Two uprights stand on a 4 mm steel deck with their inner faces 426 mm apart, and they must not sway fore and aft when someone leans on the robot's head. Two of these parts, one on each side, tie the uprights' feet together. From the middle of its foot on the deck, M6 screws come up through the deck at 60 and 175 mm to either side. At each end two M6 × 35 screws come through the 25 mm deep upright, 9 and 27 mm above the deck. The worst push puts 47.5 N m on each part if one upright takes it all. Bosses of the cover above come down to 35.5 mm over the deck. The place is dry, and 4,000 are made a year.

Flat bar does this job as it comes: 16 × 35 mm 6061-T6, sawn to 426 mm, drilled and tapped. The height takes what the bosses above leave, since stiffness grows with its cube, and still clears them by 0.5 mm.

The weakest section is at an M6 hole from below, where the section modulus falls to about 2,290 mm³: 47,500 / 2,290 = 21 MPa, little for this alloy. The end screws are 18 mm apart, so each sees at most 47.5 / 0.018 = 2.6 kN, with 10 mm of thread in the bar. All threads are 15 mm deep with a 20 mm core hole. The bar is symmetrical end to end, so it can't be fitted the wrong way round.

The part in OpenSCAD (millimetres):

```openscad
// Deck beam. It lies along y. Screwed to the deck and end-on to both uprights, it keeps the tower from swaying fore and aft.

$fn = 96;
eps = 0.01;

WALL = 3;  // moulded covers
SIDES = [1, -1];  // rear, front
LINER_Y = 210;
UPRIGHT_Y = LINER_Y + WALL;
BEAM_WIDE = 16;
BEAM_HIGH = 35;
BEAM_SCREW_YS = [60, 175];
BEAM_SCREW_ZS = [9, 27];

TAP_DEEP = 15;
BORE_DEEP = 20;

// A blind M6 thread and the core hole under it, going up along z.
module tapped_hole() {
    translate([0, 0, -eps]) {
        cylinder(d = 6, h = TAP_DEEP + eps);
        cylinder(d = 5, h = BORE_DEEP + eps);
    }
}

module beam() {
    difference() {
        translate([-BEAM_WIDE / 2, -UPRIGHT_Y, 0])
            cube([BEAM_WIDE, 2 * UPRIGHT_Y, BEAM_HIGH]);

        for (y = BEAM_SCREW_YS, way = SIDES)
            translate([0, way * y, 0])
                tapped_hole();

        for (z = BEAM_SCREW_ZS, way = SIDES)
            translate([0, way * UPRIGHT_Y, z])
                rotate([way * 90, 0, 0])
                    tapped_hole();
    }
}

beam();
```
